Design the pan of a highchair seat, 30,000 a year. Datum: the footrest's hinge axis, on the centre line, seat level.

- Two 12 mm rods carry it: 56 mm behind and 10 mm down, 107 mm behind and 28 mm down. Bosses round them stand 308 mm apart.
- Backrest: just under 300 mm wide at its 6 mm hinge rivets, 205 mm behind and 21 mm up. Its 6 mm lock bar lies 64 mm from that hinge and withdraws 8 mm toward it; five positions, 12° apart, the first leaning 13°. 215 N a side. Its two tails, 288 mm apart, swing down past the deck, up to 33 mm ahead of the hinge at that height.
- Footrest: hinged on 6 mm rivets. Bolt teeth 5 mm thick and 15 mm wide, centred 146 mm out, reach to 18 mm from the axis at 6°, 48° and 90° from hanging. 700 N each. Its forks straddle the pan's sides, and leave them the room from 137.6 to 154.3 mm out.
- Crotch post: 56 × 50 mm, 38 mm behind, inserted from below, with a 66 mm square flange 4.5 mm thick under the deck, four screws at ±26 mm.
- Crotch strap: 25 mm webbing, 112 mm behind.

The child weighs 150 N. Food gets everywhere.

One PP moulding can hold all these positions in two side walls, with a deck between them. The deck is 2.5 mm thick and stiffened by cross ribs up to 16 mm deep. Two 3.4 mm keels under it are threaded on both rods, so the middle of the seat is supported as well as the edges.

The walls are 4 mm thick at the deck. Round the back's five notches they grow to about 6 mm: 215 N from the 6 mm bar then gives about 6 MPa.

The arc that joins these notches would be a finger trap if left uncapped: it is 7.4 mm wide, and over 8 mm where a notch joins it, where under 7 mm would keep a finger out. With the back upright about 30 mm of it stands open ahead of the backrest's tail, which shears past as the back reclines. So each wall has three bosses on its outside for a closed, screwed-on cap over the arc and notches, fitted after the bar, with its inside 160 mm from the centre line. That clears the bar's ends at 159 mm, and leaves the arc 9.7 mm deep for a finger from beneath, where under 10 mm traps none. The caps are separate pieces, one for each side, and the seat must not go out without them. Their designer is asked for PP 2.5 mm thick, with a rim 2 mm thick and 6 mm high that lands on the wall round the thicker notches, and a 3 mm slot in its lowest edge so that food can be rinsed out. The screws are 3.5 × 9.5 mm, and hold in 7 mm of the pan; 13 mm ones would pierce the wall beside the backrest's tails.

The footrest's teeth press harder, so the wall thickens to 15.5 mm at the knee. A tooth enters 6.4 mm, and 700 N gives about 7.5 MPa. Blind holes from outside keep that thick part evenly walled and leave the roots between notches whole.

The post's opening has 0.3 mm of play, with four screw bosses beside it. The strap's slot is 30 × 8 mm. The mould parts at the deck, so the walls lean outward above and below it; side slides form the notches, the holes and the caps' bosses.

CAD program (FreeCAD, mm):

```python
"""Seat pan."""

import FreeCAD as App
import Part
from FreeCAD import Vector
from math import atan2, cos, degrees, hypot, radians, sin, sqrt, tan

WALL, PLAY = 2.5, 0.3
DRAFT, CORE_DRAFT = 1, 0.6
POST_D = 7.8
PILOT_D = 2.8
SLIDER_Z = 533
RODS = [(24, -23), (-30, -23)]
ROD_D = 12
KNEE, SEAT_TILT = (80, 500), 20
PAN_HALF, PAN_WALL, DECK, DECK_BACK, DECK_FRONT, TAIL_SLOT = 150, 4, 12, -208, 8, (-171, 143.3)
PAN_SIDE = [(-10, 50, 8), (-85, 46, 60), (-191, 20, 4), (-197, 32, 8), (-221, 32, 11), (-228, -56, 14), (-165, -54, 60), (-100, -42, 30), (-45, -21, 40), (-14, -15)]
PAN_RIBS, PAN_RIB_DEEP, REAR_RIBS = (-20, -43, -73, -98, -128, -152), 16, [(-180, 10), (-205, 5)]
KEEL_Y, KEEL_SIDE = 35.5, [(-205, 12), (-205, 4.5), (-152, -6), (-119, -43, 12), (-98, -43, 20), (-50, -24, 30), (6, -4), (6, 12)]  # threaded on both rods
KNEE_R = 26.5
KNEE_RING = 24.5
KNEE_NOTCH = 18
KNEE_STEP = 42
KNEE_STEPS = 3
PIVOT_HOLE = 6.3
KNEE_IN = 138.5
KNEE_NOSE = 26
KNEE_TOOTH = 5
KNEE_CORES = [(-6.5, -20), (-11.5, -14.5), (-15.5, -8.5), (-16.5, -2), (-15.5, 7), (-4.5, 7), (4, 7), (18.5, 7)]
POST_U = -38
POST_LONG = 56
POST_WIDE = 50
POST_SCREWS = [(u, y) for u in (-26, 26) for y in (-26, 26)]
CROTCH_U = -112
HIP, BACK_LEAN, RECLINE_STEP, RECLINES = (-205, 21), 13, 12, 5
BAR = (-62, -14)
BAR_D = 6
BAR_TRAVEL = 8
CAP_IN, CAP_PILOT = 160, 7.5  # the inside of the cap over the bar's arc, and the depth of its screw holes
SLOT_LONG = 30
SLOT_WIDE = 8
REST_LEAN = 6


def turned(point, angle, origin=(0, 0)):
    """A point of a frame that stands at origin, turned by angle."""
    c, s = cos(radians(angle)), sin(radians(angle))
    return origin[0] + point[0] * c - point[1] * s, origin[1] + point[0] * s + point[1] * c


def on_seat(x, y):
    return turned((x - KNEE[0], y + SLIDER_Z - KNEE[1]), SEAT_TILT)


def outline(corners, thick, out=0):
    """A plate through corners (x, z) or (x, z, radius), thick toward -y from y = -out."""
    points = [Vector(c[0], -out, c[1]) for c in corners]
    turns = []
    for k, corner in enumerate(corners):
        point = points[k]
        if corner[2:]:
            radius = corner[2]
            before = (points[k - 1] - point).normalize()
            after = (points[(k + 1) % len(points)] - point).normalize()
            half = before.getAngle(after) / 2
            start = point + before * (radius / tan(half))
            middle = point + (before + after).normalize() * (radius / sin(half) - radius)
            end = point + after * (radius / tan(half))
            turns.append([start, middle, end])
        else:
            turns.append([point])
    edges = []
    for k, turn in enumerate(turns):
        edges.append(Part.makeLine(turns[k - 1][-1], turn[0]))
        if turn[1:]:
            edges.append(Part.Arc(*turn).toShape())
    return Part.Face(Part.Wire(edges)).extrude(Vector(0, -thick, 0))


def slot(a, b, d, way):
    """A round-ended slot, d across, with its ends centred on a and b, extruded by way."""
    along = (b - a).normalize() * (d / 2)
    across = along.cross(way).normalize() * (d / 2)
    edges = [
        Part.makeLine(a + across, b + across),
        Part.Arc(b + across, b + along, b - across).toShape(),
        Part.makeLine(b - across, a - across),
        Part.Arc(a - across, a - along, a + across).toShape(),
    ]
    return Part.Face(Part.Wire(edges)).extrude(way)


def pin(start, end, d):
    """A boss or a cored hole, d across at start and narrowing toward end."""
    start, way = Vector(*start), Vector(*end) - Vector(*start)
    return Part.makeCone(d / 2, d / 2 - way.Length * sin(radians(CORE_DRAFT)), way.Length, start, way)


def drafted(x0, x1, y0, y1, top, bottom, draft):
    """A block that narrows from top down to bottom."""
    deep = top - bottom
    inset = deep * tan(radians(draft))
    block = Part.makeWedge(x0, 0, y0, y0 + inset, x0 + inset, x1, deep, y1, y1 - inset, x1 - inset)
    return block.rotated(Vector(0, 0, 0), Vector(1, 0, 0), -90).translated(Vector(0, 0, top))


def rib(a, b, z0, z1, thick):
    """A rib that runs along x or y."""
    (x0, x1), (y0, y1) = map(sorted, zip(a, b))
    w = thick / 2
    return drafted(x0 - w, x1 + w, y0 - w, y1 + w, z0, z1, CORE_DRAFT)


def bar_at(step, lift=0):
    """The recline bar on the seat's side wall."""
    return turned((BAR[1], BAR[0] + lift), BACK_LEAN + step * RECLINE_STEP, HIP)


def bar_arc(first, last, wide, thick, lift=0, out=0):
    """A round-ended slot along the bar's way about the hip, thick toward -y from y = -out."""
    radius, start = hypot(BAR[1], BAR[0] + lift), degrees(atan2(BAR[0] + lift, BAR[1]))
    middle, w = (first + last) / 2, wide / 2

    def at(step, outward, along=0):
        x, z = turned((radius + outward, along), start + BACK_LEAN + step * RECLINE_STEP, HIP)
        return Vector(x, -out, z)

    arcs = [
        Part.Arc(at(first, -w), at(middle, -w), at(last, -w)),
        Part.Arc(at(last, -w), at(last, 0, w), at(last, w)),
        Part.Arc(at(last, w), at(middle, w), at(first, w)),
        Part.Arc(at(first, w), at(first, 0, -w), at(first, -w)),
    ]
    return Part.Face(Part.Wire([arc.toShape() for arc in arcs])).extrude(Vector(0, -thick, 0))


def pan_between(half=PAN_HALF):
    """The room between the side walls of the pan, which lean out above and below the deck."""
    lean = sin(radians(CORE_DRAFT))
    right = [(half + 120 * lean, DECK - 120), (half, DECK), (half + 120 * lean, DECK + 120)]
    left = [(-y, z) for y, z in reversed(right)]
    points = [Vector(-300, y, z) for y, z in right + left]
    return Part.Face(Part.makePolygon(points + points[:1])).extrude(Vector(400, 0, 0))


def rod_holes(side):
    """Through a side wall and the keel on that side."""
    return [
        Part.makeCylinder(
            (ROD_D + PLAY) / 2, PAN_HALF + 10 - KEEL_Y + 3, Vector(u, side * (KEEL_Y - 3), v), Vector(0, side, 0)
        )
        for u, v in [on_seat(*p) for p in RODS]
    ]


def knee_cores(side):
    """Blind holes that keep the knee's walls even, and leave the roots of its teeth whole."""
    cores = [(turned((0, -10.5), REST_LEAN + (k - 2.5) * KNEE_STEP), 5.5) for k in range(6)] + [(p, 4.5) for p in KNEE_CORES]
    cores += [(turned((0, -20.5), REST_LEAN + (k + 0.5) * KNEE_STEP), 3.5) for k in range(KNEE_STEPS - 1)]
    return [pin((u, side * (PAN_HALF + PAN_WALL + 1), v), (u, side * (KNEE_IN + WALL), v), d) for (u, v), d in cores]


sweep_angle, notch = (KNEE_STEPS - 1) * KNEE_STEP, KNEE_TOOTH / 2 + 0.2
through = PAN_HALF + 10
chord = sqrt(KNEE_R**2 - DECK**2)

# the side's outline, drawn out past the wall
left, right = Vector(-chord, 0, DECK), Vector(chord, 0, DECK)
knee_round = Part.Wire([Part.Arc(left, Vector(0, 0, -KNEE_R), right).toShape(), Part.makeLine(right, left)])
side = Part.Face(knee_round).extrude(Vector(0, -through, 0))
side = side.fuse(outline(PAN_SIDE, through))
side = side.cut(outline([(0, 0), *[turned((0, -40), REST_LEAN + a) for a in (0, sweep_angle / 2, sweep_angle)]], through))
side = side.fuse(Part.makeCylinder(KNEE_RING, through, Vector(0, 0, 0), Vector(0, -1, 0)))
side = side.cut(outline([(KNEE_NOSE, -30), (30, -30), (30, 30), (KNEE_NOSE, 30)], through))
for k in range(KNEE_STEPS):
    corners = [(-notch, -30), (notch, -30), (notch, -KNEE_NOTCH), (-notch, -KNEE_NOTCH)]
    side = side.cut(outline([turned(c, REST_LEAN + k * KNEE_STEP) for c in corners], through))
side = side.cut(bar_arc(0.04, RECLINES - 1.04, BAR_D + 1.4, through, BAR_TRAVEL))
for k in range(RECLINES):
    low, high = [Vector(u, 0, v) for u, v in (bar_at(k), bar_at(k, BAR_TRAVEL))]
    side = side.cut(slot(low, high, BAR_D + 0.3, Vector(0, -through, 0)))
for u, v in ((0, 0), HIP):
    side = side.cut(Part.makeCylinder(PIVOT_HOLE / 2, through, Vector(u, 0, v), Vector(0, -1, 0)))
side = side.removeSplitter()

under, edge, front, (slot_u, slot_y) = DECK - WALL, PAN_HALF + 1, DECK_FRONT - 1.5, TAIL_SLOT

knee = outline(
    [(PAN_RIBS[0], DECK), (PAN_RIBS[0] + 0.8, -30), (30, -30), (30, DECK)], PAN_HALF + PAN_WALL - KNEE_IN, KNEE_IN
).cut(pan_between(KNEE_IN))
wall = outline([(-250, -80), (50, -80), (50, 80), (-250, 80)], PAN_WALL, PAN_HALF).cut(pan_between())
wall = wall.fuse(knee)
wall = wall.fuse(bar_arc(0, RECLINES - 1, 20, WALL, out=PAN_HALF + PAN_WALL))  # the notches are thicker
wall = wall.common(side)

keels = (
    rib((DECK_BACK, -KEEL_Y), (10, -KEEL_Y), under + 0.5, -45, 3.4)
    .fuse(rib((DECK_BACK, KEEL_Y), (10, KEEL_Y), under + 0.5, -45, 3.4))
    .common(outline(KEEL_SIDE, 100, -50))
)

deck = drafted(DECK_BACK, DECK_FRONT, -slot_y, slot_y, DECK, under, DRAFT)
deck = deck.fuse(drafted(slot_u, DECK_FRONT, -edge, edge, DECK, under, DRAFT))
for u, deep in REAR_RIBS:
    deck = deck.fuse(rib((u, 2 - slot_y), (u, slot_y - 2), under + 0.5, under - deep, 2))
for u in PAN_RIBS:
    deck = deck.fuse(rib((u, -edge), (u, edge), under + 0.5, under - PAN_RIB_DEEP, 2))
deck = deck.cut(Part.makeBox(60, 2 * KEEL_Y, under + 20, Vector(POST_U - 30, -KEEL_Y, -20)))
for y in (-125, -80, 80, 125):
    deck = deck.fuse(rib((REAR_RIBS[1][0], y), (PAN_RIBS[0], y), under + 0.5, under - 12, 2))
deck = (
    deck.fuse(rib((front, -125), (front, 125), under + 0.5, 0, 2))
    .fuse(rib((POST_U + 35, -KEEL_Y), (POST_U + 35, KEEL_Y), under + 0.5, -5, 2))
    .fuse(keels)
    .common(pan_between())
)

pan = wall.fuse(wall.mirror(Vector(0, 0, 0), Vector(0, 1, 0))).fuse(deck)
for hand in (-1, 1):
    for core in rod_holes(hand) + knee_cores(hand):
        pan = pan.cut(core)
long, wide = POST_LONG + 2 * PLAY, POST_WIDE + 2 * PLAY
opening = Part.makeBox(long, wide, DECK - under, Vector(POST_U - long / 2, -wide / 2, under))
upright = [e for e in opening.Edges if abs(e.tangentAt(e.FirstParameter).z) > 0.9]
pan = pan.cut(opening.makeFillet(22 + PLAY, upright))
for u, y in POST_SCREWS:
    pan = pan.fuse(pin((POST_U + u, y, DECK), (POST_U + u, y, DECK + 7), POST_D))
for u, y in POST_SCREWS:
    pan = pan.cut(Part.makeCylinder(PILOT_D / 2, DECK + 7 - under, Vector(POST_U + u, y, under)))
reach = (SLOT_LONG - SLOT_WIDE) / 2
pan = pan.cut(
    slot(Vector(CROTCH_U, -reach, under), Vector(CROTCH_U, reach, under), SLOT_WIDE, Vector(0, 0, DECK - under))
)

# bosses for the cap that keeps fingers out of the bar's arc; their holes stop short of the backrest's tails
for u, v in (bar_at(-1), bar_at(2, -11), bar_at(RECLINES)):
    for hand in (-1, 1):
        pan = pan.fuse(pin((u, hand * (PAN_HALF + PAN_WALL - 1), v), (u, hand * CAP_IN, v), POST_D))
        pan = pan.cut(pin((u, hand * CAP_IN, v), (u, hand * (CAP_IN - CAP_PILOT), v), PILOT_D))

result = pan.removeSplitter()
Part.show(result)
```
